Ten thin blades in a tomato slicer are stretched between two aluminium blocks. One rod in each block holds all ten by their eyes.

The block is 67.5 mm high, with a 3.2 mm hole right through. Ten slots, 0.4 mm wide and 6.35 mm apart, cross the hole. A blade lies in each, with a 3.2 mm eye in line with the hole. Every blade pulls on the rod with 250 N, square to its length, and the block supports the rod on both sides of each slot.

There is 3.5 mm of room above the block and 2.5 mm below. Once assembled, the rod must not come out, because kitchens change blades and blocks as one sealed set. It will be wet with juice and wash water. Two per slicer makes 16,000 a year.

The rod works in shear, not bending, because the block backs it up beside every slot. A 3 mm pin has 7.1 mm² of section. Each blade's 250 N splits over two faces, so the shear is 125/7.1 = 18 MPa. That is low, and 3 mm still slips easily through ten eyes and the 3.2 mm hole.

304 stainless withstands juice and is soft enough to form cold. The head is upset from the wire, 5 mm across and 3 mm high, which fits under the 3.5 mm of room. The plain tail passes through the block and is then peened to 4.5 mm across and 1 mm thick.

Both ends are wider than the hole, so the rod is captive and the set stays in one piece. A nut would need a thread and could work loose into food.

The model, in FreeCAD:

```python
"""Tension rod. Its tail is peened over under the block, so that the blade set is handled and changed as one piece."""

import FreeCAD as App
import Part
from FreeCAD import Vector

BLOCK_H = 67.5
ROD_D = 3
ROD_HEAD_D, ROD_HEAD_H, ROD_TAIL_D, ROD_TAIL_H = 5, 3, 4.5, 1

end = -BLOCK_H - ROD_TAIL_H
tail = Part.makeCylinder(ROD_TAIL_D / 2, ROD_TAIL_H, Vector(0, 0, end))
shank = Part.makeCylinder(ROD_D / 2, BLOCK_H, Vector(0, 0, -BLOCK_H))
head = Part.makeCylinder(ROD_HEAD_D / 2, ROD_HEAD_H)
rod = tail.fuse(shank).fuse(head).removeSplitter()

rims = [
    e for e in rod.Edges
    if abs(e.CenterOfMass.z - end) < 1e-3 or abs(e.CenterOfMass.z - ROD_HEAD_H) < 1e-3
]
rod = rod.makeFillet(0.8, rims)

result = rod
Part.show(result)
```
